A drone's plastic covers are 2 mm thick, lean inward by 3° and have to be held to a flat metal deck, each at two points, by a part that reaches from the deck up to the cover's inner side. At each point an M4 screw comes in square through the cover, 40 mm above the deck, and must find its thread without anyone reaching behind. Measured inward from the cover's inner face at that screw, the deck has two M3 threads at 13.2 and 23.2 mm. Allow for a hand leaning on the cover with 50 N. Spray and wash water get in underneath; make it for 1,200 a year.

An angle bent from one strip does this: a foot on the deck and an upright behind the cover. The bend is 93° instead of 90°, so the upright leans with the cover and the screw pulls the two flat together.

The strip is 18 mm wide and 3 mm thick, and beside a screw hole in the foot 14.6 mm of that width is left. A push of 50 N acts 38 mm above it: 50 x 38 / 22 mm³ = 86 MPa, which 5052-H32 carries easily.

The foot is 24 mm long, with clearance holes for the two M3 screws. In the upright a 5.4 mm hole takes a pressed-in M4 clinch nut, so the thread is already in place when the cover closes over it. The upright runs on above that hole, to about 58 mm over the deck.

Laser cutting and one bend need no tool of their own. The part is the same on both sides, so one bracket fits all four places. It is anodised against the spray.

CAD program (build123d, mm):

```python
"""Cover bracket.

z = 0 is the deck's top. y runs inward from the start of the bend, which lies 4.2 mm inward of the cover's inner face at the screw.
COVER_SCREW_H counts from a level BEAM_TOP = 30 mm above the deck.
"""

import math
from collections import namedtuple
from build123d import *

Z = Vector(0, 0, 1)
PITCH = {3: 0.5, 4: 0.7, 5: 0.8, 6: 1.0, 8: 1.25, 20: 1.5}
CLEAR = {3: 3.4, 4: 4.5, 5: 5.5, 6: 6.6, 8: 9.0}
BEAM_H = 60
BEAM_TOP = BEAM_H / 2
COVER_T = 2
COVER_DRAFT = 3
COVER_SCREW_H = 10
BRACKET_T, BRACKET_W, BRACKET_FOOT = 3, 18, 24
Drilling = namedtuple("Drilling", "at along d depth how", defaults=["drill"])  # how: drill, flat, bore, ream, tap, tap through
Flange = namedtuple("Flange", "start end angle length holes", defaults=[()])  # on an edge of a sheet's base; holes: (along the edge, from the bend, d)
Sheet = namedtuple("Sheet", "thickness outline holes flanges corner taps reams", defaults=[(), (), 0, (), ()])


def sin(angle):
    return math.sin(math.radians(angle))


def cos(angle):
    return math.cos(math.radians(angle))


def drill(holes):
    tools = []
    for hole in holes:
        mouth = Plane(origin=hole.at, z_dir=hole.along)
        tools.append(Solid.make_cylinder(hole.d / 2, hole.depth, mouth))
        if hole.how == "tap":
            tools.append(Solid.make_cylinder((hole.d - PITCH[hole.d]) / 2, hole.depth + 2 * PITCH[hole.d], mouth))
    if tools:
        add(tools, mode=Mode.SUBTRACT)


def round_corner(before, corner, after, radius):
    """Start, middle and end of the arc that rounds a corner."""
    back, on = (before - corner).normalized(), (after - corner).normalized()
    half = back.get_angle(on) / 2
    reach = radius * cos(half) / sin(half)
    return corner + back * reach, corner + (back + on).normalized() * (radius / sin(half) - radius), corner + on * reach


def outline(corners, plane=Plane.XY):
    """A sketch through corners (a, b) or (a, b, radius)."""
    points = [Vector(c[0], c[1]) for c in corners]
    turns = [round_corner(points[k - 1], p, points[(k + 1) % len(points)], c[2]) if len(c) == 3 else (p,) for k,
             (p, c) in enumerate(zip(points, corners))]
    edges = []
    for turn, following in zip(turns, turns[1:] + turns[:1]):
        if len(turn) == 3:
            edges.append(Edge.make_three_point_arc(*turn))
        if (following[0] - turn[-1]).length > 1e-6:
            edges.append(Edge.make_line(turn[-1], following[0]))
    return plane * Face(Wire(edges))


def flange_face(sheet, flange):
    """The plane where a flange's flat begins, on the inside of its bend: x along the edge, y away from the bend, z into the metal."""
    start, along = Vector(*flange.start), (Vector(*flange.end) - Vector(*flange.start)).normalized()
    out, up, turn = along.cross(Z), math.copysign(1, flange.angle) * Z, abs(flange.angle)
    centre = start + Z * sheet.thickness / 2 + up * 1.5 * sheet.thickness
    radial, onward = out * sin(turn) - up * cos(turn), out * cos(turn) + up * sin(turn)
    return centre, centre + radial * sheet.thickness, along, onward, radial


def sheet_base(sheet):
    return outline([(*c, sheet.corner) if sheet.corner and len(c) == 2 else c for c in sheet.outline])


def fold(sheet):
    """A sheet's base with its holes and flanges; the inside radius is one thickness."""
    t = sheet.thickness
    extrude(sheet_base(sheet), t, dir=Z)
    drill(Drilling((x, y, 0), Z, d, t) for x, y, d in (*sheet.holes, *sheet.taps, *sheet.reams))
    for flange in sheet.flanges:
        centre, root, along, onward, radial = flange_face(sheet, flange)
        start, end = Vector(*flange.start), Vector(*flange.end)
        edge = Face(Wire.make_polygon([start, end, end + Z * t, start + Z * t]))
        revolve(edge, Axis(centre, along * -math.copysign(1, flange.angle)), abs(flange.angle))
        extrude(Face(Wire.make_polygon([root, root + end - start, root + end - start + radial * t, root + radial * t])), flange.length, dir=onward)
        drill(Drilling(root + along * a + onward * b, radial, d, t) for a, b, d in flange.holes)


BRACKET_RISE = (COVER_SCREW_H - COVER_T * sin(COVER_DRAFT) + BEAM_TOP - 2 * BRACKET_T * (1 + sin(COVER_DRAFT))) / cos(COVER_DRAFT)
BRACKET_HOLES = (9, 19)
COVER_BRACKET = Sheet(BRACKET_T, [(-BRACKET_W / 2, 0), (BRACKET_W / 2, 0), (BRACKET_W / 2, BRACKET_FOOT, 3), (-BRACKET_W / 2, BRACKET_FOOT, 3)],
                      [(0, y, CLEAR[3]) for y in BRACKET_HOLES],
                      [Flange((-BRACKET_W / 2, 0), (BRACKET_W / 2, 0), 90 + COVER_DRAFT, 52, [(BRACKET_W / 2, BRACKET_RISE, 5.4)])])
sheet = COVER_BRACKET

with BuildPart() as piece:
    fold(sheet)

result = piece.part
```
